- First reduction after the motor in a toy's gearbox: 3.6 to 1, then on to the next wheel.
- Datum: the wall behind the gear, outward positive. It turns on a fixed steel pin of 1.0 mm.
- Driven by a ten-tooth nylon pinion, module 0.3, from 0 to 2.2 mm off the wall, 6.9 mm away.
- Drives a 42-tooth acetal wheel, module 0.3, from 1.5 to 2.7 mm off the wall, 7.8 mm away.
- A larger gear starts 3.0 mm off the wall and sweeps over the pin's neighbourhood.
- Motor: 8000 rpm running, 0.4 mN m at stall.
- Light grease; quiet running counts. 300,000 a year.

Wheel and pinion are one nylon moulding, so no joint between them can slip. Nylon fills the fine 0.3 module teeth and runs well against the acetal wheel. The motor's pinion is nylon too, and like on like wears and squeaks sooner, so that mesh needs its grease; it carries only 0.4 / 1.5 = 0.27 N at stall.

The 3.6 ratio gives 36 teeth against the motor's ten. The output pinion has ten teeth, to suit the 7.8 mm distance. Stall puts 0.4 x 3.6 = 1.44 mN m on it, or 1.44 / 1.5 = about 1 N at the teeth, which is light for nylon.

Along the pin the room is short. A boss of 3.5 mm diameter and 0.3 mm height keeps the large wheel's teeth from rubbing on the wall. The wheel is 0.9 mm thick and the pinion 1.5 mm long, enough to cover its mate's 1.2 mm. In all the gear is 2.7 mm long, which leaves 0.3 mm to share between wall and larger gear.

The bore is 1.12 mm, a greased running fit.

The part in CadQuery (millimetres):

```python
"""First gear. A boss keeps the large wheel off the wall behind it.

z points outward, and z = 0 is the boss's face, 0.15 mm off the wall. FIRST_X and LAST_X count from the toy's middle, where the wall lies at 9.5.
"""

import math
import cadquery as cq

MODULE, SHIFT, ADDENDUM, BACKLASH = 0.3, 0.1, 1.1, 0.06  # long teeth: every mesh runs on when its centres part by 0.17
PINION_TEETH = 10
FIRST_TEETH = 36
SHAFT_D = 1
RUN = 0.12
FIRST_X = 9.65
LAST_X = 12.5
THIN_FACE = 1.2
THRUST_BOSS = 0.3


def polar(radius, angle):
    return radius * math.cos(math.radians(angle)), radius * math.sin(math.radians(angle))


def shift_of(teeth):
    return SHIFT if teeth == PINION_TEETH else -SHIFT


def stepped(*rims):
    """A solid round body through (height, diameter)."""
    points = [(0, rims[0][0]), *[(d / 2, s) for s, d in rims], (0, rims[-1][0])]
    return cq.Workplane("XZ").polyline(points).close().revolve(360, (0, 0, 0), (0, 1, 0))


def gear(teeth, start, end):
    pitch, pressure, shift = MODULE * teeth / 2, math.radians(20), shift_of(teeth)
    base, tip, root = pitch * math.cos(pressure), pitch + MODULE * (ADDENDUM + shift), pitch - MODULE * (ADDENDUM + 0.25 - shift)
    at_base = (MODULE * (math.pi / 2 + 2 * shift * math.tan(pressure)) - BACKLASH / 2) / (2 * pitch) + math.tan(pressure) - pressure

    def flank(radius, middle, way):
        roll = math.acos(min(base / radius, 1))
        return polar(radius, middle + way * math.degrees(at_base - math.tan(roll) + roll))

    half = (base + tip) / 2
    profile = cq.Workplane("XY", origin=(0, 0, start)).moveTo(*flank(root, 0, -1))
    for k in range(teeth):
        middle = 360 * k / teeth
        profile = (
            profile.lineTo(*flank(base, middle, -1))
            .threePointArc(flank(half, middle, -1), flank(tip, middle, -1))
            .lineTo(*flank(tip, middle, 1))
            .threePointArc(flank(half, middle, 1), flank(base, middle, 1))
            .lineTo(*flank(root, middle, 1))
        )
        if k < teeth - 1:
            profile = profile.lineTo(*flank(root, middle + 360 / teeth, -1))
    return profile.close().extrude(end - start)


high = LAST_X - 0.15 - FIRST_X
bore = SHAFT_D + RUN
hub_d = 3.5

result = (
    gear(FIRST_TEETH, THRUST_BOSS, THIN_FACE)
    .union(gear(PINION_TEETH, THIN_FACE, high))
    .union(stepped((0, hub_d - 0.05), (THRUST_BOSS, hub_d)))
    .cut(stepped((0, bore + 0.3), (0.3, bore), (high, bore)))
)
```
